- For pulling a drone's battery out of its rails and carrying it.
- Datum: the flat rear face of the pack, at its middle; heights count from the pack's underside. The pack is 180 mm wide and 72 mm high.
- The face is a 3.2 mm plastic wall. Its inside can be reached before the pack is closed.
- A vent panel covers the face to 59 mm on both sides of the middle, from 34 to 70 mm up. Air must reach it. Its rim stands out 1.5 mm.
- The screws that close the pack go in through 8.6 mm holes in the face, 82 mm from the middle, 14 and 64.5 mm up. They must stay free.
- A tongue stands out 38 mm from the face, up to 13 mm high, and is 124 mm wide at its root.
- Behind the tongue is the catch that the thumb presses during the pull.
- Pack: 5.3 kg. Allow three times its weight for a jerk.
- Gloved hands, spray, sun.
- 300 a year.

A bow across the pack's rear lets the same hand pull and press the catch. It stands 52 mm off the face, 14 mm past the tongue, and the thumb still has 18 mm of the catch behind it.

The feet land 71 to 86 mm from the middle, outside the vent panel. Between them the fingers have 142 mm of width and 37 mm of depth, 35.5 mm at the panel's rim, and air passes through the same gap. Gloved fingers want about 35 mm. A bow 40 mm off the face, barely past the tongue, would leave them only 25 mm, and 23.5 mm at the rim. The bow lies 25 to 46 mm up, which leaves 12 mm over the tongue.

I mould it in glass-filled nylon as a channel, 15 mm deep and 21 mm high, with 2.5 mm walls and open below, so the core draws straight out. A solid bar would sink and cool slowly. The top edges are bevelled for the hand.

A jerk is 5.3 × 9.81 × 3 = 156 N. Over 157 mm between the feet that bends the bow with 6.1 N m at most; with 520 mm³, after draft and bevels, this is 12 MPa. One 3.5 × 13 tapping screw in each foot, driven from inside the pack, stays hidden. Its half of the pull is 78 N, but this acts 5 mm below the screw, and the foot pivots on its upper edge 5.5 mm above it: 78 × 10.5 / 5.5 = 149 N. Lifting one end of a pack that lies flat pries harder. Half the jerk is then 39 N on each foot, and 39 × 44.5 / 5.5 = 316 N. Over 7 mm of full thread, π × 3.5 × 7 = 77 mm², that is 4 MPa of shear, which the nylon holds.

The part in CadQuery (millimetres):

```python
"""Handle. The pack's rear face lies at y = -158 and its underside at z = 66; the bow stands out towards -y."""

import math
import cadquery as cq

DRAFT, SLIGHT_DRAFT = 1, 0.7
TIE_PILOT = 2.9
PACK_REAR = -158
CAP_WALL = 2.5
GRIP_END, GRIP_Z, GRIP_HALF, GRIP_T, GRIP_EDGE, GRIP_SCREW, GRIP_BOSS = -210, (91, 112), 86, 15, 2, (78.5, 106.5), 12  # the bow leaves room for gloved fingers


def tan(degrees):
    return math.tan(math.radians(degrees))


def both_sides(half):
    """The corners of one half and their mirror images in u."""
    return half + [(-u, v) for u, v in reversed(half)]


def grip_plan(z, inset, end):
    outer, inner, back = GRIP_HALF - inset, GRIP_HALF - GRIP_T + inset, GRIP_END + GRIP_T - inset
    corners = both_sides([(outer, GRIP_END + inset), (outer, PACK_REAR - end), (inner, PACK_REAR - end), (inner, back)])
    return (
        cq.Sketch()
        .polygon(corners + corners[:1])
        .vertices(">>Y[1]")
        .fillet(3 + inset)
        .reset()
        .vertices("<Y")
        .fillet(10 - inset)
        .reset()
        .moved(cq.Location(cq.Vector(0, 0, z)))
    )


def grip_room():
    """The channel in the handle's underside, less the two screw bosses."""
    low, roof = GRIP_Z[0], GRIP_Z[1] - CAP_WALL
    inset = CAP_WALL + (roof - low) * tan(DRAFT)
    room = cq.Workplane("XY").placeSketch(grip_plan(low, CAP_WALL, CAP_WALL), grip_plan(roof, inset, inset)).loft(ruled=True)
    boss_low, boss_end = GRIP_SCREW[1] - 3.6, PACK_REAR - GRIP_BOSS
    bosses = (
        cq.Workplane("YZ")
        .polyline([(PACK_REAR, roof), (boss_end, roof), (boss_end + (roof - boss_low) * tan(DRAFT), boss_low), (PACK_REAR, boss_low)])
        .close()
        .extrude(GRIP_HALF, both=True)
    )
    return room.cut(bosses)


low, high = GRIP_Z
lean = (high - low) * tan(DRAFT)
handle = (
    cq.Workplane("XY")
    .placeSketch(grip_plan(low, 0, 0), grip_plan(high - GRIP_EDGE, lean, 0), grip_plan(high, lean + GRIP_EDGE * 0.7, 0))
    .loft(ruled=True)
    .cut(grip_room())
)
pilots = (
    cq.Workplane("XZ", origin=(0, PACK_REAR, GRIP_SCREW[1]))
    .pushPoints([(-GRIP_SCREW[0], 0), (GRIP_SCREW[0], 0)])
    .circle((TIE_PILOT + 0.1) / 2)
    .extrude(GRIP_BOSS + 0.5, taper=SLIGHT_DRAFT)
)

result = handle.cut(pilots)
```
